The bench under our wafer probe station has an opening at each end, and mains wiring behind it. We need a cover that can't be taken off from outside, as the racks' front and rear are closed in use.

The opening is 760 mm wide between two legs and 580 mm high between two rails. All four are 50 mm square tubes, flush on the outside, in an earthed, welded frame that may be half a millimetre out. The rails carry M5 rivet nuts in the sides that face each other, 25 mm in from the outer face and 280 mm to either side of the opening's middle. Their flat heads, 10 mm across, stand 1 mm proud. With the racks empty, a hand and a key reach them from inside.

Rack equipment begins 50 mm in from the outer face. Knees and trolleys will knock against the cover. One design should fit both ends: 200 a year.

To be safe from outside, the cover may show no screw there. So it is a shallow tray of 1.5 mm DC01 sheet, laser-cut, bent and powder coated. Its upper and lower edges turn inward as flanges, which are screwed to the rails from inside the bench.

The flanges are screwed to the rivet nuts' heads, which stand 580 − 2 × 1 = 578 mm apart. The tray is 576.5 mm high, so that it slides in between them. Its length of 758 mm leaves 1 mm at each leg. The flanges are 34 mm deep, which keeps them well within the 50 mm before the racks, and they stiffen the long edges against knocks.

A tray of the full 578 mm would have no play. In a frame that is 0.5 mm low, and with about 0.2 mm of powder coat on the two flanges, it would be 0.7 mm too high to slide in. Bending holds the 576.5 mm to ± 0.5 mm. At its highest, 577 mm, that leaves 578 − 0.5 − 0.2 − 577 = 0.3 mm, and the screws draw the flanges out to the heads.

The four screw holes lie 24 mm behind the outer face, which sets that face 1 mm back from the tubes. They are 6.5 mm wide for M5 screws. That allows (6.5 − 5) / 2 = 0.75 mm each way for a frame that has moved in welding.

An unbroken powder coat would part the tray from the earthed frame, so that a chafed mains wire could make the cover live. So the coat is masked 14 mm across round all four holes, on the sides that lie on the nuts' heads, and the screws press bare steel onto them. Each cover, once fitted, must measure under 0.1 ohm to the mains earth.

The tray is symmetrical, so the same piece turned round closes the other end.

CAD program (build123d, mm):

```python
"""Side panel. The outer face lies on x = 0; flanges above and below are screwed onto rivet nuts in the side rails."""

from build123d import *

UP = (0, 0, 1)
CUT = Mode.SUBTRACT


def grid(xs, ys, zs=(0,)):
    return [(x, y, z) for x in xs for y in ys for z in zs]


def span(size, middle=0):
    return (middle - size / 2, middle + size / 2)


CLEAR = {3: 3.4, 4: 4.5, 5: 5.5, 6: 6.6, 8: 9, 10: 11}
RIVET_NUT_FLANGE = (10, 1)
TUBE = 50
BAY_H = 580
BENCH_D = 860
SIDE_T, SIDE_GAP, SIDE_SET, SIDE_FLANGE, SIDE_SCREWS = 1.5, 1, 1, 34, span(560)
SIDE_PLAY = 1.5  # in height between the nuts' heads: for a low frame, the coat and the bends' tolerance


def facing(at, way=UP, x=None):
    """The place at a point whose z axis looks the given way."""
    return Location(Plane(Vector(*at), x_dir=x, z_dir=way))


def bosses(d, points, way, length, mode=Mode.ADD):
    with Locations(*[facing(p, way) for p in points]):
        Cylinder(d / 2, length, align=(Align.CENTER, Align.CENTER, Align.MIN), mode=mode)


def holes(d, points, way, depth):
    bosses(d, points, way, depth, CUT)


def folded(line, t, length, plane, r=None):
    """Bent sheet: the metal lies left of the line in the plane, with the inside radius r, and runs along the plane's normal."""
    points, r = [Vector(*p) for p in line], r or t
    ways = [(b - a).normalized() for a, b in zip(points, points[1:])]
    normals = [Vector(-w.Y, w.X) for w in ways]
    other = [p + (m + n) * (t / (1 + m.dot(n))) for p, m, n in zip(points, normals[:1] + normals, normals + normals[-1:])]
    with BuildSketch(plane, mode=Mode.PRIVATE) as section:
        Polygon(*points, *other[::-1], align=None)
        for k in range(1, len(points) - 1):
            left = ways[k - 1].cross(ways[k]).Z > 0
            fillet(section.vertices().sort_by_distance(points[k])[0], r + t * left)
            fillet(section.vertices().sort_by_distance(other[k])[0], r + t * (not left))
    extrude(section.sketch, length, dir=plane.z_dir)


length, (low, top) = BENCH_D - 2 * TUBE - 2 * SIDE_GAP, span(BAY_H - 2 * RIVET_NUT_FLANGE[1] - SIDE_PLAY, BAY_H / 2)
with BuildPart() as panel:
    folded([(-SIDE_FLANGE, low), (0, low), (0, top), (-SIDE_FLANGE, top)], SIDE_T, length, Plane.XZ.offset(-length / 2))
    holes(CLEAR[5] + 1, grid([SIDE_SET - TUBE / 2], SIDE_SCREWS), UP, BAY_H)  # the coat is masked 14 across round them, toward the nuts' heads, to earth the panel

result = panel.part
```
